Please design the pivot pin for a small scissor-like bathroom tool. It joins a lever to a frame for good, and the lever must still turn freely afterwards.

Measure from the outer face of the first frame wall. That wall is 0.9 mm thick with a 2.0 mm hole. Next comes a 3.0 mm slot, then a second 0.9 mm wall with a 1.3 mm hole, which ends at 4.8 mm. The lever fills 2.86 mm of the slot and has 2.0 mm holes. The walls are thin and springy, and they must not be drawn together onto the lever.

The pin carries up to 58 N across its axis, shared about equally by the two walls, while the lever swings some 46°. Fingers pass close by, so both ends should be low and smooth. Quantity: 300,000 a year.

Closing any rivet squeezes what lies between its ends, and here that would lock the lever. So the 1.9 mm shank stops at 3.9 mm in a shoulder, which bears on the inside of the second wall. The ledge there is 1.5 mm² round the 1.3 mm hole. It takes the closing force and keeps the slot at 3 mm.

Only a 1.2 mm tail goes through. Its end is hollow, 0.7 mm across, so the rim rolls outward to 1.8 mm with little force and stands just 0.25 mm high. The model shows it closed, with 0.3 mm of the hollow left inside the wall. The rim holds 0.41 mm³, which uses up 0.55 mm of the 0.75 mm² tube, so the pin is headed with a straight tail 1.45 mm long and a hollow 0.85 mm deep. The other end is a 2.5 mm dome, 0.9 mm high.

The tail is the weakest section: 29 N at 0.45 mm from the shoulder gives about 77 MPa. That is easy for stainless 304, which also suits the damp. At this volume it is cold-headed from wire, and the barrel is polished because the lever turns on it.

The model, in CadQuery:

```python
"""Pivot rivet, shown closed. Z = 0 is the outer face of the first wall, and the tail points to -Z."""

import math

import cadquery as cq

WIRE = 2.2
CHEEK_T = 0.9
FLAT_T = 0.4 * WIRE
FLAT_GAP = WIRE / 2  # the lever is two flattened wires side by side, this far apart
RIVET_HEAD, RIVET_DOME = 2.5, 0.9
RIVET_D, TAIL_D, TAIL_BORE, TAIL_DEPTH = 1.9, 1.2, 0.7, 0.3
CLINCH_D, CLINCH_H = 1.8, 0.25  # the tail's rolled rim
END_PLAY = 0.14
ARM_T = 2 * FLAT_T + FLAT_GAP
SLOT = ARM_T + END_PLAY
CHEEK_OUT = SLOT / 2 + CHEEK_T

grip, shoulder = 2 * CHEEK_OUT, CHEEK_T + SLOT
dome_r = ((RIVET_HEAD / 2) ** 2 + RIVET_DOME**2) / (2 * RIVET_DOME)
dome_mid = math.asin(RIVET_HEAD / 2 / dome_r) / 2

rivet = (
    cq.Workplane("XZ")
    .moveTo(0, RIVET_DOME)
    .threePointArc(
        (dome_r * math.sin(dome_mid), RIVET_DOME - dome_r * (1 - math.cos(dome_mid))),
        (RIVET_HEAD / 2, 0),
    )
    .lineTo(RIVET_D / 2, 0)
    .lineTo(RIVET_D / 2, -shoulder)
    .lineTo(TAIL_D / 2, -shoulder)
    .lineTo(TAIL_D / 2, -grip)
    .lineTo(CLINCH_D / 2, -grip)
    .threePointArc(((CLINCH_D + TAIL_BORE) / 4, -grip - CLINCH_H), (TAIL_BORE / 2, -grip))
    .lineTo(TAIL_BORE / 2, TAIL_DEPTH - grip)
    .lineTo(0, TAIL_DEPTH - grip)
    .close()
    .revolve(360, (0, 0, 0), (0, 1, 0))
)

result = rivet
```
